This part carries the front caster of a warehouse robot and closes the recess that the caster turns in. The datum is the caster's swivel axis, with y pointing rearward. The recess lies between two upright aluminium walls whose inner faces are 150 mm apart; they are flat from 35 mm ahead of the axis to 70 mm behind it, and can be welded. The caster's plate bears on the underside, 100 mm above the floor, with four M6 screws from below at x = ±34, y = ±26 mm. On top stand the two feet of the charge port's bracket, each held by an M4 screw from above at x = ±54, y = -10 mm. Braking with a full load puts 500 N up through the caster. There is no access from above once the robot is built. 2,000 a year.

Screws come from below and above with nobody able to reach a nut, so the threads must stay in the part. I use 3 mm 5052 sheet with self-clinching nuts: four 8.7 mm holes for M6 and two of 5.4 mm for M4.

The sheet spans the 150 mm between the walls. Each pair of caster screws passes on 250 N, 41 mm from its wall, so the sheet bends with 10 N m. Across the two nut holes 87 mm of width is left, which gives about 80 MPa. 5052-H32 yields near 190.

Both sides are bent up into lips, 22 mm high overall, that lie flat on the walls. They give the welds a long overlap and keep the underside clear for the caster. The sheet is 104 mm long, from 35 mm ahead of the axis to 69 mm behind it, so the lips stay on the flat of the walls. Laser and brake need no tool at this volume.

CAD program (build123d, mm):

```python
"""Front caster roof."""

import math
from build123d import *

def tan(degrees):
    return math.tan(math.radians(degrees))


def polar(r, degrees):
    return r * math.cos(math.radians(degrees)), r * math.sin(math.radians(degrees))


def both_x(*points):
    """The points and their twins across the centre plane."""
    return [(side * p[0], *p[1:]) for p in points for side in (1, -1)]


def four(x, y):
    return both_x((x, y), (x, -y))


SHEET, SHEET_R = 3, 3  # chassis sheet and its inside bend radius
CLINCH = {3: (4.2, 6.3, 1.5), 4: (5.4, 7.9, 2), 5: (6.4, 8.7, 2), 6: (8.7, 11, 4)}  # self-clinching nuts: hole, body, height
BEND = SHEET + SHEET_R  # from the start of a square bend to its outside
CASTER_Y = 210
TOWER_X = 75
ROOF_Y, ROOF_LIP = (-141, -245), 16
CASTER_BOLTS = four(34, 26)
BRACKET_SCREWS = both_x((54, -220))
FROM_EDGE = (Align.CENTER, Align.MIN)


def pegs(plane, points, d, height, draft=0.0, mode=Mode.ADD):
    """Round bosses or holes that rise from a plane, d across at the plane, narrowing by the draft."""
    way, end = plane.z_dir * math.copysign(1, height), d / 2 - abs(height) * tan(draft)
    seats = [Plane(plane.from_local_coords(p), z_dir=way) for p in points]
    for peg in [Solid.make_cone(d / 2, end, abs(height), s) if draft else Solid.make_cylinder(d / 2, abs(height), s) for s in seats]:
        add(peg, mode=mode)


def holes(plane, points, d, depth, draft=0.0):
    pegs(plane, points, d, depth, draft, Mode.SUBTRACT)


def fold(flat, at, way, length, angle, t=SHEET, r=SHEET_R):
    """Adds a bend to the sheet that lies on the plane flat, at the edge whose middle is at and which faces way. Returns the flange's plane: x along the bend, y away from it."""
    out = flat.from_local_coords(polar(1, way)) - flat.origin
    edge = Plane(flat.from_local_coords(at), x_dir=out.cross(flat.z_dir), z_dir=flat.z_dir)
    hinge = Axis(edge.from_local_coords((0, 0, t + r if angle > 0 else -r)), edge.x_dir * math.copysign(1, angle))
    corners = [edge.from_local_coords((x, 0, z)) for x, z in ((-length / 2, 0), (length / 2, 0), (length / 2, t), (-length / 2, t))]
    add(Solid.revolve(Face(Wire.make_polygon(corners)), abs(angle), hinge))
    origin = hinge.position + (edge.origin - hinge.position).rotate(Axis((0, 0, 0), hinge.direction), abs(angle))
    return Plane(origin, x_dir=edge.x_dir, z_dir=edge.z_dir.rotate(Axis((0, 0, 0), hinge.direction), abs(angle)))


def flange(plane, width, leg, t=SHEET, corner=3):
    """Adds a plain flange with rounded corners on the plane that fold() returned."""
    with BuildSketch() as outline:
        Rectangle(width, leg, align=FROM_EDGE)
        fillet(outline.vertices().group_by(Axis.Y)[-1], corner)
    extrude(plane * outline.sketch, amount=t, dir=plane.z_dir)


def shifted(points, by):
    return [(x + by[0], y + by[1]) for x, y in points]


def roof():
    """The roof of a caster's recess, about the swivel axis."""
    edge, length, middle = TOWER_X - BEND, ROOF_Y[0] - ROOF_Y[1], sum(ROOF_Y) / 2 + CASTER_Y
    with BuildPart() as part:
        with BuildSketch(), Locations((0, middle)):
            Rectangle(2 * edge, length)
        extrude(amount=SHEET)
        for way in (0, 180):
            flange(fold(Plane.XY, (polar(edge, way)[0], middle), way, length, 90), length, ROOF_LIP)
    return part.part


with BuildPart() as part:
    add(roof())
    holes(Plane.XY, CASTER_BOLTS, CLINCH[6][0], SHEET)
    holes(Plane.XY, shifted(BRACKET_SCREWS, (0, CASTER_Y)), CLINCH[4][0], SHEET)

result = part.part
```
